Two upright walls form the spine of a pallet robot's welded chassis. A lift module stands over each.

Datum: the wall's lower edge at mid-length, y to the rear.
- It joins a floor plate and a top plate 205 mm apart, both slotted to suit, and ends against bulkheads at y = ±660.
- Welded to its faces: cross plates at y = −462.5, 195 and 462.5 (5 mm thick), a full-height pivot plate from y = −247.5 to −127.5, and a castor plate from y = 465 to 660, 69 to 77 mm up.
- A motor driver hangs on M4 screws at y = −350, 79 and 197 mm up. Its cables cross the wall near y = −280, and other cables near y = −550 and 400.
- Load: 5.3 kN from above. The rear castor pushes up with 1.6 kN, or 3.2 kN when the other one lifts on a twisted floor.
- Indoors, dry. 100 a year.

The wall is a flat web between two plates, so I laser-cut it from 5 mm S235. Six tabs along each long edge, 40 mm long, locate it in the slots and hold it straight for welding.

Windows go only where nothing is welded. Three are for cables: one 38 mm wide beside the driver, the front one from y = −627 to −497, and one from y = 345 to 455. The last is the one to check, because the castor's 3.2 kN crosses it. Its 110 mm length gives 3,200 × 55 = 176 N m. If the 50 mm strip below took all of that, the stress would be 176,000/2,083 = 84 MPa. All windows have 12 mm corners.

The castor plate's top is 23 mm below the window above it, which leaves room for its weld. The driver's two M4 threads are tapped straight into the wall.

The model, in CadQuery:

```python
"""Long wall, drawn flat: x is the brief's y, y is the height above the lower edge, z the thickness."""

import cadquery as cq

DECK_Z = 250
SKIN = 3
FLOOR_Z, FRAME_T, WALL_T = 30, 6, 5
FLOOR_TOP, FRAME_TOP = FLOOR_Z + FRAME_T, DECK_Z - SKIN
FRAME_UNDER = FRAME_TOP - FRAME_T
WALL_H = FRAME_UNDER - FLOOR_TOP
BULKHEAD_Y = 662.5
TAB_L = 40
TAB_H = 5
LONG_TABS = (-510, -300, -100, 100, 300, 510)
LIFT_DRIVER_Y = -350
DRIVER_Z = 174
DRIVER_PITCH = 118
SIDES = (-1, 1)


def window(xs, ys, radius=12):
    return (
        cq.Workplane("XY")
        .center(sum(xs) / 2, sum(ys) / 2)
        .rect(abs(xs[1] - xs[0]), abs(ys[1] - ys[0]))
        .extrude(WALL_T)
        .edges("|Z")
        .fillet(radius)
    )


def wall_blank(length, tabs):
    """A wall from the floor plate to the top frame, with its tabs."""
    return (
        cq.Workplane("XY")
        .box(length, WALL_H, WALL_T, centered=(True, False, False))
        .pushPoints([(x, WALL_H / 2) for x in tabs])
        .rect(TAB_L, WALL_H + 2 * TAB_H)
        .extrude(WALL_T)
    )


wall = wall_blank(2 * BULKHEAD_Y - WALL_T, LONG_TABS)
for s in SIDES:
    wall = wall.cut(window((s * 497, s * 627), (100, 180)))
for xs in ((-115, -20), (20, 170), (235, 315)):
    wall = wall.cut(window(xs, (50, 165)))
wall = wall.cut(window((-300, -262), (90, 165)))  # cables to the lift driver
wall = wall.cut(window((345, 455), (50, 175)))  # cables to the wheel driver and the end switches

result = (
    wall.pushPoints([(LIFT_DRIVER_Y, DRIVER_Z - FLOOR_TOP + s * DRIVER_PITCH / 2) for s in SIDES])
    .circle(4 / 2)
    .cutBlind(WALL_T)
)
```
